This part joins a bought wheel to a rover's axle. Datum is the axle's shoulder. From there a 20 mm seat runs 32 mm outward, with a 6 x 6 x 28 key standing 2.5 mm proud, and an M8 screw with a 28 mm washer in its end. The wheel's 4 mm web lies from 8 to 12 mm. It has a 40 mm centre hole and four 9 mm holes on a 70 mm circle. The wheel's own bolts leave a 99 mm circle free. A fixed housing ends 1 mm inside the datum. Loads: 60 N m of torque, 446 N of weight and 68 N m of tilting. The wheel must come off from outside without touching the axle. 400 a year, outdoors.

The wheel's screws come from outside, so the threads belong in the hub: an 8 mm thick flange with four M8 threads, its outer face against the web. A 39.8 mm step, 5 mm long, centres the wheel, so the screws needn't. The flange is 86 mm across with four flats at 64 mm, inside the wheel's bolts.

The hub is 33 mm long on a 32 mm seat. The washer therefore presses on the hub and pulls it hard against the shoulder, which takes up the tilting load. Outside the web the boss is 32 mm across, enough for the washer.

60 N m at the 10 mm shaft radius is 6 kN on the key, about 109 MPa on its side. Aluminium would bruise in time under reversing loads, so I use C45. It is turned, milled, broached for the key and zinc-plated.

CAD program (FreeCAD, mm):

```python
"""Hub."""

import math

import FreeCAD as App
import Part
from FreeCAD import Vector

EDGE = 0.5  # lead-in on turned and bored edges
AXLE_D = 20
WHEEL_PCD = 70
KEY_W = 6
KEYWAY_TO = 12.8
HUB, HUB_BORE, HUB_FLATS = [(86, 8), (39.8, 13), (32, 33)], [(AXLE_D, 33)], 64


def circle_of(count, diameter, start=0):
    angles = [math.radians(start + k * 360 / count) for k in range(count)]
    return [(diameter / 2 * math.cos(a), diameter / 2 * math.sin(a)) for a in angles]


def spun(points):
    """A section of (radius, z) revolved about z."""
    outline = [Vector(r, 0, z) for r, z in points]
    section = Part.Face(Part.makePolygon(outline + outline[:1]))
    return section.revolve(Vector(0, 0, 0), Vector(0, 0, 1), 360)


def contour(steps, inside=False):
    """(radius, z) along a stepped shaft or bore, with a lead-in on every edge that stands out."""
    way, points, z0 = (1 if inside else -1), [], 0
    for k, (d, z1) in enumerate(steps):
        before, after = (way * (steps[j][0] - d) if 0 <= j < len(steps) else 9 for j in (k - 1, k + 1))
        points += [(d / 2 + way * EDGE, z0), (d / 2, z0 + EDGE)] if before > 2 else [(d / 2, z0)]
        points += [(d / 2, z1 - EDGE), (d / 2 + way * EDGE, z1)] if after > 2 else [(d / 2, z1)]
        z0 = z1
    return points


def make_hub():
    height = HUB[-1][1]
    hub = spun(contour(HUB) + contour(HUB_BORE, True)[::-1])
    hub = hub.common(Part.makeBox(HUB_FLATS, HUB_FLATS, height, Vector(-HUB_FLATS / 2, -HUB_FLATS / 2, 0)))
    keyway = Part.makeBox(KEYWAY_TO, KEY_W, height, Vector(0, -KEY_W / 2, 0))
    holes = [Part.makeCylinder(8 / 2, HUB[0][1], Vector(x, y, 0)) for x, y in circle_of(4, WHEEL_PCD, 45)]  # M8
    return hub.cut([keyway] + holes).removeSplitter()


result = make_hub()
Part.show(result)
```
